The gear mesh of a rack drive is set by two M5 × 25 jack screws with 2.5 mm lock nuts, which push on the edge of a sliding plate; this part is their fixed abutment on the carriage. It sits on the same flat floor as the plate, in a recess 120 mm long, over two tapped M5 holes 73 mm apart and centred in that length; the plate's straight edge is 10 mm high, runs parallel to the line of holes 14 mm away when in mesh, and must be able to back off 5.3 mm toward it. Clamp screws normally hold the plate, but if they slip the jacks take the mesh's full separating force, 940 N at peak torque; the hall is dry, and the yearly need is 300.

This is a plain bar, 85 × 12 × 10 mm, sawn from bright C45 flat, so its long faces need no milling. Steel suits the jack threads, which are turned whenever the mesh is set.

- **Height:** 10 mm matches the plate, so jack threads at mid-height press on the middle of its edge.
- **Width:** 12 mm gives the jacks 12 mm of thread and leaves 8 mm to the plate, or 2.7 mm once it has backed off. In mesh, a 25 mm jack stands out 5 mm behind, enough for its lock nut.
- **Jack spacing:** the jacks are 46 mm apart, each 13.5 mm inside a fixing screw. If the clamps slip, each carries 470 N. At the jack hole, where 5 mm of height is left, that gives 470 × 13.5 / 120 mm³ = 53 MPa, which is low for C45.

The fixing screws sit in 9.5 mm counterbores, which leave 1.25 mm of wall on each side. The cross threads are tapped in a jig, and the bar is zinc plated.

The model, in build123d:

```python
"""Adjuster bar."""

from build123d import *

CLEAR = {3: 3.4, 4: 4.5, 5: 5.5, 6: 6.6}
BAR_L = 85
BAR_W = 12
BAR_H = 10
BAR_CHAMFER = 0.3
BAR_SCREW_PITCH, BAR_CBORE_D, JACK_PITCH = 73, 9.5, 46
BAR_CBORE_DEPTH = 5.5
UP = (Align.CENTER, Align.CENTER, Align.MIN)


def row(pitch, count, middle=0):
    """Evenly spaced places about a middle."""
    return [middle + (i - (count - 1) / 2) * pitch for i in range(count)]


with BuildPart() as bar:
    Box(BAR_L, BAR_W, BAR_H, align=UP)
    chamfer(bar.edges().group_by(Axis.Z)[-1], BAR_CHAMFER)
    with Locations(*[(x, 0, BAR_H) for x in row(BAR_SCREW_PITCH, 2)]):
        CounterBoreHole(CLEAR[5] / 2, BAR_CBORE_D / 2, BAR_CBORE_DEPTH)
    # M5 for the jack screws
    with Locations(*[(x, 0, BAR_H / 2) for x in row(JACK_PITCH, 2)]):
        Cylinder(5 / 2, BAR_W, rotation=(90, 0, 0), mode=Mode.SUBTRACT)

result = bar.part
```
